- Lid over a small worm wheel, taken off by hand or with a screwdriver to inspect and grease the gear.
- All in mm, x and y from the motor's axis, z from the underside of the base.
- It closes a window in a housing's roof: x ±10, y −18 to −2, top face z 25, roof 2 thick.
- Ledges under the roof, flush with the window's left and right edges, 3 wide at y −15.4 and −4.6, offer a catch at z 19.
- The roof has a pry notch 0.8 deep, x ±3, y −1 to 3.
- Under it: a wheel 13 across and 5 wide on an axis at y −10, z 18. Its hub, 7 across, runs left to x −14.2.
- A slide's cover in front swings up by 60 degrees about the same axis. Its rear edge passes over the lid at a radius of 15.
- Steam, and splashes of buffer, alcohol and dewaxing solution; a 101 °C heater plate lies 6 mm in front, behind the housing's wall.
- Quantity: 7,200 a year.

A lid that comes off again and again wants a tough, springy plastic. ABS does that cheaply and moulds well in a signal colour. It softens near 95 °C, so its temperature in a long retrieval has to be measured. Dewaxing solution, alcohol and some greases can craze strained ABS, so a lid also has to be soaked in them and then snapped on and off.

Four arms, 3 mm wide and about 1 mm thick, reach down to the ledges. In y they stand either side of the hub, with 0.4 mm to spare. Each barb overlaps its ledge by 0.3 mm. Over 5.3 mm of free arm that is a strain of 1.5 x 1.05 x 0.3 / 5.3² = 1.7%. The barbs' upper faces slope at 45 degrees, so prying releases them. The mould needs two slides for them.

The hood is 24 x 19.6 and 5 high. Its rim overlaps the pry notch by 0.8 mm, which lets a blade in. Its hollow ends at z 28, 3.5 above the wheel. Its front edge leans back and is rounded, and so clears the swinging cover by 0.9 mm.

CAD program (CadQuery, mm):

```python
"""Gear cap."""

import math
import cadquery as cq


def both(half, middle=0):
    return middle - half, middle + half


DRAFT = 1
HOUSING_TOP = 25
CAP_WINDOW, CAP_X, CAP_Y, CAP_H, CAP_WALL = (both(10), (-18, -2)), both(12), (-19.8, -0.2), 5, 1.15
CAP_ARMS, CAP_ARM, CAP_CATCH, CAP_BARB = both(5.4, sum(CAP_Y) / 2), 3, 19, 0.3


def rounded(width, height, radius):
    """A sketch of a rectangle with round corners."""
    return cq.Sketch().rect(width, height).vertices().fillet(radius)


def make_gear_cap():
    (x0, x1), (y0, y1), rim = *CAP_WINDOW, HOUSING_TOP - 1
    inner, outer, tip = x1 - CAP_WALL, x1 - 0.1, CAP_CATCH - 2
    middle = sum(CAP_Y) / 2
    arm = [(inner, rim), (outer, rim), (outer, CAP_CATCH + 0.1), (x1 + CAP_BARB, CAP_CATCH - CAP_BARB), (outer, tip), (inner + 0.1, tip)]

    # four free arms of 3 N each, with catches at 45 degrees
    root = CAP_ARM / 2
    end = root - (rim - tip) * math.tan(math.radians(DRAFT))
    widths = cq.Workplane("YZ")
    for y in CAP_ARMS:
        widths = widths.polyline([(y - root, rim), (y + root, rim), (y + end, tip), (y - end, tip)]).close()
    arms = (
        cq.Workplane("XZ", origin=(0, CAP_Y[1], 0))
        .polyline(arm)
        .close()
        .extrude(CAP_Y[1] - CAP_Y[0])
        .mirror("YZ", union=True)
        .intersect(widths.extrude(CAP_X[1], both=True))
    )

    cap = (
        cq.Workplane("XY", origin=(0, middle, HOUSING_TOP))
        .placeSketch(rounded(CAP_X[1] - CAP_X[0], CAP_Y[1] - CAP_Y[0], 4.5))
        .extrude(CAP_H, taper=12)
        .faces(">Z")
        .edges()
        .fillet(2.5)
    )
    collar = (
        cq.Workplane("XY", origin=(0, middle, rim))
        .box(2 * outer, y1 - y0 - 0.2, HOUSING_TOP - rim, centered=(True, True, False))
        .edges("|Z")
        .fillet(0.9)
    )
    hollow = (
        cq.Workplane("XY", origin=(0, middle, rim))
        .placeSketch(rounded(2 * inner, y1 - y0 - 2 * CAP_WALL, 1.5))
        .extrude(HOUSING_TOP + CAP_H - 2 - rim, taper=DRAFT)
    )
    return cap.union(collar).cut(hollow).union(arms)


result = make_gear_cap()
```
